The lift motor of a robot arm stands on a plate that must let its belt be tensioned and then hold it, with a useful belt pull of up to 170 N towards +x. From the motor's axis, the plate rests on four level ribs, each 14 mm wide with an M6 thread, at x 36 and −3, y ±54; side walls leave 66 mm either way, and behind the rear ribs there are 25 mm free below the rib tops. The motor, 60 mm square and about 1.6 kg, sits on top with a Ø50 pilot 3 mm long and holes for M5 on a 70 mm circle at 45°, and its shaft points down; the arm works indoors, and 400 plates are needed a year.

A flat plate with something to push against the ribs is a job for laser and brake. I use 5 mm S235, zinc plated: the M5 motor screws come from above and find a full diameter of thread in it.

A 50.3 mm hole takes the pilot. Over each rib is a slot that lets the motor travel 6 mm along the belt.

To tension it, two 20 mm wide tabs are bent down behind the rear ribs. Each has an M5 thread 15 mm below the plate, and a screw in it pushes on the rib and draws the motor back. Even at twice the belt's pull, a tab sees 170 N × 17.5 mm / 83 mm³ = 36 MPa at the bend. The tabs reach 23 mm down, inside the 25 allowed.

Between them the plate narrows to 76 mm, which frees the tabs for bending. At the ribs it is 128 mm wide.

The model, in CadQuery:

```python
"""J3 motor plate."""

import cadquery as cq

CLEAR = {6: 6.6}  # ISO 273 medium
MOTOR_PCD, MOTOR_SCREW = 70, 5  # 400 W
PLATE_T, PLATE_FRONT, PLATE_REAR, PLATE_HALF, PLATE_WAIST, PLATE_R = 5, 47, 33, 64, 38, 3
PLATE_SCREWS, PLATE_SLOT, PLATE_BORE = [(36, 54), (-3, 54)], 6, 50.3
TAB_X = -24.5
TAB_W = 20
TAB_H = 23
TAB_SCREW, TAB_SCREW_Z = 5, -15
TAB_BEND = 5


def pairs(places):
    """Each (x, y) on both sides of the middle plane."""
    return [(x, side * y) for x, y in places for side in (1, -1)]


root = TAB_X + TAB_BEND
notch = root + 6
half = [
    (PLATE_FRONT, PLATE_HALF),
    (root, PLATE_HALF),
    (root, PLATE_HALF - TAB_W),
    (notch, PLATE_HALF - TAB_W),
    (notch, PLATE_WAIST),
    (-PLATE_REAR, PLATE_WAIST),
]

plate = (
    cq.Workplane("XY")
    .polyline(half + [(x, -y) for x, y in reversed(half)])
    .close()
    .extrude(PLATE_T)
    .edges("|Z")
    .edges("<X or >X")
    .fillet(PLATE_R)
    .edges("|Z")
    .edges(cq.selectors.BoxSelector((notch - 1, -PLATE_HALF, -1), (notch + 1, PLATE_HALF, PLATE_T + 1)))
    .fillet(2)
)
plate = (
    plate.faces(">Z")
    .workplane(origin=(0, 0, 0))
    .circle(PLATE_BORE / 2)
    .cutThruAll()
    .pushPoints(pairs(PLATE_SCREWS))
    .slot2D(PLATE_SLOT + CLEAR[6], CLEAR[6])
    .cutThruAll()
    .polarArray(MOTOR_PCD / 2, 45, 360, 4)
    .circle(MOTOR_SCREW / 2)
    .cutThruAll()
)

for y in (PLATE_HALF, TAB_W - PLATE_HALF):
    tab = (
        cq.Workplane("XZ", origin=(0, y, 0))
        .moveTo(root + 1, 0)
        .lineTo(root, 0)
        .tangentArcPoint((TAB_X, -TAB_BEND), relative=False)
        .lineTo(TAB_X, -TAB_H)
        .lineTo(TAB_X - PLATE_T, -TAB_H)
        .lineTo(TAB_X - PLATE_T, -TAB_BEND)
        .tangentArcPoint((root, PLATE_T), relative=False)
        .lineTo(root + 1, PLATE_T)
        .close()
        .extrude(TAB_W)
    )
    plate = plate.union(tab)

tab_holes = (
    cq.Workplane("YZ", origin=(TAB_X - PLATE_T, 0, 0))
    .pushPoints([(side * PLATE_SCREWS[0][1], TAB_SCREW_Z) for side in (1, -1)])
    .circle(TAB_SCREW / 2)
    .extrude(PLATE_T)
)

result = plate.cut(tab_holes)
```
